An oil seal turns slowly round the fixed aluminium nose of a motor, and aluminium is too soft for its lip. Design the running surface between them.

Measured up from the nose's lower end, the seat is 72.09 mm in diameter (h7) and 16 mm long, and ends at a shoulder 80 mm across. The seal is an 80 x 100 x 10 mm radial type to DIN 3760 and occupies 5 to 15 mm; its lip runs at about 8 mm. The motor is lowered into the seal from above, so this end enters first. Nothing may stand out beyond 80 mm.

The seal swings up to 165 degrees each way at 77 degrees a second, in gear oil with some grit. It must stay tight from -20 °C up to a warm gearbox. Yearly need: 200.

A ring between 72 and 80 mm leaves a 4 mm wall, enough to turn, harden and grind without special care. It is 16 mm long and fills the seat up to the shoulder.

C45 is induction-hardened to 55 HRC on the running surface, because grit in a slow seal wears a soft track into a groove. The outside is then ground.

The bore is 72 mm, nominally 0.09 mm under the nose. Cooling from 20 to -20 °C costs 72 x 11.5e-6 x 40 = 0.033 mm of that, and the seat's h7 may cost another 0.03 mm. An H7 bore could take 0.03 mm more, and the ring would come loose in frost. So the bore is finished to 72 +0/-0.02 mm: at least 0.09 - 0.03 - 0.033 = 0.027 mm of grip is then left at -20 °C. It goes on warm: 180 K opens it by 0.15 mm, against 0.11 mm of grip at most.

At the lower end the outside tapers by 1 mm on the radius over 3 mm, so the lip climbs on without being cut. The full diameter starts 5 mm before the lip's line. A 1 mm chamfer in the bore's upper end clears the root of the shoulder.

The part in FreeCAD (millimetres):

```python
"""Seal sleeve. The big seal's track on the aluminium nose: hardened and plunge-ground as DIN 3760 asks"""

import math
import FreeCAD as App
import Part
from FreeCAD import Vector

BIG_SEAL = (80, 100, 10)
SLEEVE_BORE, SLEEVE_L, SEAL_LEAD = 72, 16, (1, 3)  # the steel sleeve under the big seal, and the lead-in of a seal's track


def broken(points):
    """The corners of an outline; one given as (r, z, c) is chamfered by c."""
    out = []
    for k, p in enumerate(points):
        for q in (points[k - 1], points[(k + 1) % len(points)]) if len(p) > 2 else (None,):
            f = p[2] / math.dist(p[:2], q[:2]) if q else 0
            out.append((p[0] + f * (q[0] - p[0]), p[1] + f * (q[1] - p[1])) if q else p)
    return out


def section(points):
    """Half the section of a round piece, as (r, z)."""
    corners = [Vector(r, 0, z) for r, z in broken(points)]
    return Part.Face(Part.makePolygon(corners + corners[:1]))


SEAL_SLEEVE = [(SLEEVE_BORE / 2, 0, 0.5), (BIG_SEAL[0] / 2 - SEAL_LEAD[0], 0), (BIG_SEAL[0] / 2, SEAL_LEAD[1]), (BIG_SEAL[0] / 2, SLEEVE_L, 0.5), (SLEEVE_BORE / 2, SLEEVE_L, 1)]

result = section(SEAL_SLEEVE).revolve(Vector(0, 0, 0), Vector(0, 0, 1), 360)
Part.show(result)
```
